On top of a drone, one plate carries the film camera's stand and the battery, isolated from the rotors. Positions in mm from the craft's centre, x sideways, y to the nose.
- Four gel bushes at (±40, 117) and (±33, -104), each with a 9 mm neck, 4 mm long, and a 13 mm body.
- Camera stand: two cross bars on top of it, M3 threads at x ±14, y 22 and 62.
- Battery, 48 x 106, centred at y -39, held by two 20 mm straps at y -22 and -66.
- Rotors of 63.5 radius at (±96, ±67.5), their blades over 35 below the plate, draw air past it; keep clear of their discs.
- Antennas, 8 in diameter, rise at (±15, -102); the plate sways up to 5 mm.
- A driver must reach the camera's screw at (0, 10) with the battery off.
- Load 20 N, five times that in a hard landing.
- The frame lies 12 below the plate, with screw heads up to 2 high on it.
- Outdoor use. 500 a year; the shop cannot cut carbon.

The bushes' 4 mm necks set the thickness, and a flat shape at 500 a year is routed from sheet. With carbon ruled out, that leaves glass-epoxy or phenolic laminate; this plate is phenolic, which is less stiff, but a quarter lighter.

The outline is what the rotors leave. Cut-outs of 65 mm radius clear the blade circles by 1.5 mm in plan. The plate sways further than that, but the blades turn over 35 mm below it. The tail is notched to 24.5 mm either side, 5.5 mm from the antennas. Round bosses surround the rear bushes, and two horns carry the front ones. Narrow bands also follow the rotor circles out to the waist.

Slots 2.6 mm wide, just outside the battery's flanks, take the straps. Three windows save mass, and the middle one lets the driver through.

Beside the middle window two 18 mm strips remain. With 20 N at the middle of the 221 mm span they see about 11.5 MPa, and 58 MPa in a hard landing, against roughly 100 for the sheet. Stiffness is the weaker side: the plate sags about 2 mm. In a hard landing that becomes about 10 mm, and with the gel's give the plate can strike the frame's screw heads, so look it over for cracks after one. To keep it off them, the sheet must change to glass-epoxy of the same thickness: nearly three times as stiff, it sags under 4 mm in a hard landing and leaves about 6 mm for the gel. Press the mounted plate down with 100 N to see that this is enough.

The model, in build123d:

```python
"""Mount plate."""

from functools import cache
from build123d import *

M3_CLEAR = 3.2
MOTOR_X, MOTOR_Y = 96, 67.5
RING_R = 69.5
HALF_LENGTH, NOSE_BLEND, SIDE_BLEND = 110, 50, 85
SIDE_RING_R = 70.5
SIDE_CORNER_R = 3
DECK_HALF, INNER_RING_R, INNER_CORNER_R = 33, 68.5, 7.5
LOBE_AT, LOBE_R = (39, -28), 10  # for lobed windows only; this plate has none
HORN_Y, NOSE_NOTCH = 126.5, (30, 22)  # half widths at the mouth and the floor of the notch between the horns
CELL_R = 1.5
NOSE_BUSH = (40, 117)
TAIL_BUSH = (33, -104)
MOUNT_BOSS_R = 8.5
BUSH_NECK = 9
MOUNT_T, MOUNT_OPENING_R, MOUNT_HORN_X, MOUNT_WAIST_X, MOUNT_NOTCH = 4, 65, 51, 87, (24.5, -92)
MOUNT_WINDOWS = [(-44, 18, 30), (6, 20, 30), (42, 26, 34)]  # middle, length, width; the second lets a driver reach the camera's screw
TILT_Y = 0
BASE_BAR_L = 54
BAR_HOLE_INSET = 13
BASE_BAR_YS = (22, 62)
BATTERY_SIZE = (48, 106, 35)
STRAP_YS = (-22, -66)
STRAP_SLOT = (2.6, 22)
SIDES = (-1, 1)
MOTOR = (MOTOR_X, MOTOR_Y)


def four_places(*points):
    return [(sx * x, sy * y) for x, y in points for sx in SIDES for sy in SIDES]


def two_ways(sketch):
    return sketch.faces() + sketch.mirror(Plane.YZ).faces()


def four_ways(sketch):
    return two_ways(sketch) + two_ways(sketch.mirror(Plane.XZ))


def corners(sketch, where=lambda v: True):
    """The vertices at which the outline of a sketch in the making has a kink."""
    ends = [(e.position_at(u), e.tangent_at(u)) for e in sketch.edges() for u in (0, 1)]
    ways = lambda v: [way for at, way in ends if (at - Vector(v)).length < 1e-4]
    return [v for v in sketch.vertices() if where(v) and ways(v)[0].cross(ways(v)[-1]).length > 0.02]


BUSHES = [(s * x, y) for s in SIDES for x, y in (TAIL_BUSH, NOSE_BUSH)]


@cache
def rings():
    """Four rings and the deck between them, blended into one outline."""
    with BuildSketch() as quarter:
        with Locations(MOTOR):
            Circle(RING_R)
    with BuildSketch() as body:
        add(four_ways(quarter.sketch))
        Rectangle(2 * MOTOR_X, 2 * HALF_LENGTH)
        fillet(corners(body, lambda v: abs(v.Y) > MOTOR_Y), NOSE_BLEND)
        fillet(corners(body), SIDE_BLEND)
    return body.sketch


@cache
def inner_window(lobed=False, ring_r=INNER_RING_R):
    with BuildSketch() as window:
        with Locations((DECK_HALF, 0)):
            Rectangle(MOTOR_X - DECK_HALF, 2 * MOTOR_Y, align=(Align.MIN, Align.CENTER))
        with Locations(MOTOR, (MOTOR_X, -MOTOR_Y)):
            Circle(ring_r, mode=Mode.SUBTRACT)
        if lobed:
            with Locations(LOBE_AT):
                Circle(LOBE_R, mode=Mode.SUBTRACT)
            with Locations((0, LOBE_AT[1])):
                Rectangle(MOTOR_X, MOTOR_Y, align=(Align.MIN, Align.MAX), mode=Mode.SUBTRACT)
            fillet(corners(window, lambda v: v.Y < -1), CELL_R)
        fillet(corners(window, lambda v: abs(v.Y) > 1), INNER_CORNER_R)
        fillet(corners(window), SIDE_CORNER_R)
    return window.sketch


def nose_horn():
    """The corner between a front ring and the notch in the nose, which carries a gel bush."""
    with BuildSketch() as horn:
        Polygon((NOSE_NOTCH[1], HALF_LENGTH), (MOTOR_X, HALF_LENGTH), (MOTOR_X, HORN_Y), (NOSE_NOTCH[0], HORN_Y), align=None)
    return horn.sketch


BASE_BAR_SCREWS = [(s * (BASE_BAR_L / 2 - BAR_HOLE_INSET), TILT_Y + y) for s in SIDES for y in BASE_BAR_YS]

with BuildPart() as plate:
    with BuildSketch() as face:
        Rectangle(2 * MOUNT_HORN_X, 4 * MOTOR_Y)
        Rectangle(2 * MOUNT_WAIST_X, 2 * MOTOR_Y)
        add(rings() + two_ways(nose_horn()), mode=Mode.INTERSECT)
        with Locations(BUSHES[::2]):
            Circle(MOUNT_BOSS_R)
        with Locations(four_places(MOTOR)):
            Circle(MOUNT_OPENING_R, mode=Mode.SUBTRACT)
        with Locations((0, MOUNT_NOTCH[1])):
            Rectangle(2 * MOUNT_NOTCH[0], MOTOR_Y, align=(Align.CENTER, Align.MAX), mode=Mode.SUBTRACT)
        fillet(corners(face), 2)
        add(two_ways(inner_window(ring_r=SIDE_RING_R)), mode=Mode.SUBTRACT)
        for y, length, width in MOUNT_WINDOWS:
            with Locations((0, y)):
                RectangleRounded(width, length, 5, mode=Mode.SUBTRACT)
        with Locations([(s * (BATTERY_SIZE[0] + STRAP_SLOT[0]) / 2, y) for s in SIDES for y in STRAP_YS]):
            SlotCenterToCenter(STRAP_SLOT[1], STRAP_SLOT[0], rotation=90, mode=Mode.SUBTRACT)
    extrude(amount=MOUNT_T)
    for d, places in ((BUSH_NECK, BUSHES), (M3_CLEAR, BASE_BAR_SCREWS)):
        with Locations(places):
            Hole(d / 2)

result = plate.part
```
